Each side of a vehicle's shelf rack has two uprights, 408 mm apart, that must not sway when the vehicle brakes or someone leans on the rack. A diagonal member ties them at 24° to the floor. It ends in two clamp joints for 28 mm round stock, centred on the uprights. In each joint the member's seat starts 46 mm from the centre and grips the next 36 mm. Allow 500 N along the member, either way. The rack stands indoors and is handled daily. With one on each side, 200 are needed a year.

The joints set the outside diameter, which leaves length, wall and material to choose. Centre to centre the diagonal is 408 / cos 24° = 446.6 mm. Less 46 mm at each end that is 354.6 mm, so I saw it to 354: a pipe cut long would hold the joints apart, while 0.6 mm short is lost in a 36 mm grip.

Steel pipe of 28 × 1 mm in S235 is ample. Its second moment of area is 7,740 mm⁴, so even over the full 447 mm it would buckle only at about 80 kN; the 85 mm² section yields first, near 20 kN. The load is 500 N.

Both ends are square and there are no holes, because the clamps do all the holding. Powder coating protects the surface against daily handling.

The model, in build123d:

```python
"""Brace."""

import math
from build123d import *

PIPE_D, PIPE_WALL = 28, 1
RACK_L, RACK_Y = 670, 308
LEVELS = (652, 846, 1040)
FOOT_Z = 345
LEG_X = 262
JOINT_BARREL = 42
JOINT_SEAT = 28
BRACE_ANGLE = 24
BRACE_SEAT = 46
UPRIGHT_Y = 152
HANDLE_RISE = 232
GRIP_L = 108
GATE_Z, GATE_Y = 988, (-17, -100)  # the two short rails under the front top rail end on uprights here


def cos(degrees):
    return math.cos(math.radians(degrees))


LOW, MID, TOP = LEVELS
END = JOINT_BARREL / 2  # a pipe that ends in a joint's barrel reaches this far past its centre
BRACE_SPAN = (RACK_L - LEG_X) / cos(BRACE_ANGLE)
PIPES = {
    "Front post": TOP + END - FOOT_Z - JOINT_SEAT,
    "Rear post": TOP - LOW + 2 * END,
    "Rack leg": LOW - FOOT_Z - 2 * JOINT_SEAT,
    "Side rail": RACK_L - 2 * JOINT_SEAT,
    "Cross rail": 2 * (RACK_Y - JOINT_SEAT),
    "Foot rail": RACK_L - LEG_X - 2 * JOINT_SEAT,
    "Brace": int(BRACE_SPAN - 2 * BRACE_SEAT),
    "Rear upright": MID - LOW - 2 * JOINT_SEAT,
    "Front upright": GATE_Z + END - MID - JOINT_SEAT,
    "Left gate rail": RACK_Y - GATE_Y[0] - 2 * JOINT_SEAT,
    "Right gate rail": RACK_Y + GATE_Y[1] - 2 * JOINT_SEAT,
    "Handle post": HANDLE_RISE - 2 * JOINT_SEAT,
    "Handle bar": 2 * (UPRIGHT_Y + END),
    "Handle grip": GRIP_L,
}
length = PIPES["Brace"]

with BuildPart() as part:
    with BuildSketch():
        Circle(PIPE_D / 2)
        Circle(PIPE_D / 2 - PIPE_WALL, mode=Mode.SUBTRACT)
    extrude(amount=length)

result = part.part
```
